At the motor end of a small ball screw, this part holds a matched pair of angular contact bearings, 9 mm outside and 8 mm long together, against 73 N of thrust either way. From the screw's axis and the face where the motor housing bolts on, the pair begins 2.5 mm inside, a retainer, which also centres the motor housing, follows it into the same bore, a sliding carrier must be stopped 15 mm inside, the base lies 11 mm below, with a cheek that rises 7.2 mm in front, and a cover 13 mm above and 11 mm behind. The base offers M3 screws from below at 4 and 11.5 mm inside, 4.5 mm in front and 6.5 mm behind, and 3 mm dowels at 2.5 and 12.5 mm inside, 1 mm behind; the housing has M2.5 threads 3.5 mm in front and 9 mm up, and 7.7 mm behind at axis height; 200 a year.

Thrust, alignment and the carrier's stop all meet here, so a solid milled block of 6061 does all three. It is 15 mm long, 18 mm deep and 24 mm high, which fills the space between base and cover.

The 9 mm seat is bored in the same set-up as the housing's face, so the motor sits square to the screw. It is 10.5 mm deep: 8 for the bearings and 2.5 that centre the retainer, and through it the housing. Behind it the bore narrows to 7.2 mm, which leaves a shoulder for the outer rings and lets the inner rings and screw turn free.

Four M3 threads and two reamed dowel holes in the foot fix the block. The dowels let it return to the same place after service. Two through holes, counterbored on the carrier's side, take the housing's M2.5 screws, so their heads lie below the face that the carrier meets.

A 1.2 mm chamfer breaks the edge that lies in the cover's bend.

The part in CadQuery (millimetres):

```python
"""Bearing block. The housing bolts on at x = 42.5; the screw's axis runs along x at y = 124.5, z = 18. The rear is +y and up is +z."""

from math import radians, tan
import cadquery as cq

PITCH = {3: 0.5}
DRILL_POINT = 140
LEAD_IN = 0.3
AXIS_Y, AXIS_Z = 124.5, 18
HALF = 42.5
BASE_DEPTH = 135.5
FLOOR_Z = 7
DOWEL_D = 3
HOUSING_TOP = 32.5
COVER_T = 1.5
BLOCK_X, BLOCK_FRONT, BLOCK_TOP, BLOCK_CHAMFER = 27.5, 117.5, HOUSING_TOP - COVER_T, 1.2
BEARING = (4, 9, 4)  # bore, outside, width
FIXED_X = 32
RING_BORE = 7.2

BLOCK_SCREWS = [(x, y) for x in (31, 38.5) for y in (120, 131)]
BLOCK_DOWELS = [(x, 125.5) for x in (30, 40)]
HOUSING_SCREWS = [(121, 27), (132.2, AXIS_Z)]


def foot_holes(at, d, depth, drill_d, drill_depth, lead_in=0):
    """Cutters for blind holes in the foot, each with its chamfer and drill point."""
    r, core = d / 2, drill_d / 2
    mouth = [(r + lead_in, 0), (r, lead_in)] if lead_in else [(r, 0)]
    tip = drill_depth + core / tan(radians(DRILL_POINT / 2))
    outline = [(0, 0), *mouth, (r, depth), (core, depth), (core, drill_depth), (0, tip)]
    cutter = cq.Workplane("XZ").polyline(outline).close().revolve(360, (0, 0, 0), (0, 1, 0)).val()
    return (
        cq.Workplane("XY", origin=(0, 0, FLOOR_Z))
        .pushPoints(at)
        .eachpoint(lambda loc: cutter.moved(loc), useLocalCoordinates=True)
    )


bearing_block = (
    cq.Workplane("XY", origin=(BLOCK_X, BLOCK_FRONT, FLOOR_Z))
    .box(HALF - BLOCK_X, BASE_DEPTH - BLOCK_FRONT, BLOCK_TOP - FLOOR_Z, centered=False)
    .edges("|X and >Z and >Y")
    .chamfer(BLOCK_CHAMFER)
)

# H7, for the matched pair
bearing_block = (
    bearing_block.copyWorkplane(cq.Workplane("YZ", origin=(HALF, 0, 0)))
    .moveTo(AXIS_Y, AXIS_Z)
    .circle(BEARING[1] / 2)
    .cutBlind(-(HALF - FIXED_X))
    .faces(">X")
    .edges("%CIRCLE")
    .chamfer(LEAD_IN)
)

# screw passage and housing screws
bearing_block = (
    bearing_block.copyWorkplane(cq.Workplane("YZ", origin=(BLOCK_X, 0, 0)))
    .moveTo(AXIS_Y, AXIS_Z)
    .circle(RING_BORE / 2)
    .cutBlind(HALF - BLOCK_X)
    .pushPoints(HOUSING_SCREWS)
    .circle(2.9 / 2)
    .cutBlind(HALF - BLOCK_X)
    .pushPoints(HOUSING_SCREWS)
    .circle(5 / 2)
    .cutBlind(3.2)
)

# foot threads and foot dowels
bearing_block = bearing_block.cut(
    foot_holes(BLOCK_SCREWS, 3, 5.3, 3 - PITCH[3], 5.3 + 1.6 * PITCH[3])
).cut(
    foot_holes(BLOCK_DOWELS, DOWEL_D, 3.6, DOWEL_D - 0.2, 3.6 + 0.6, LEAD_IN)
)

result = bearing_block
```
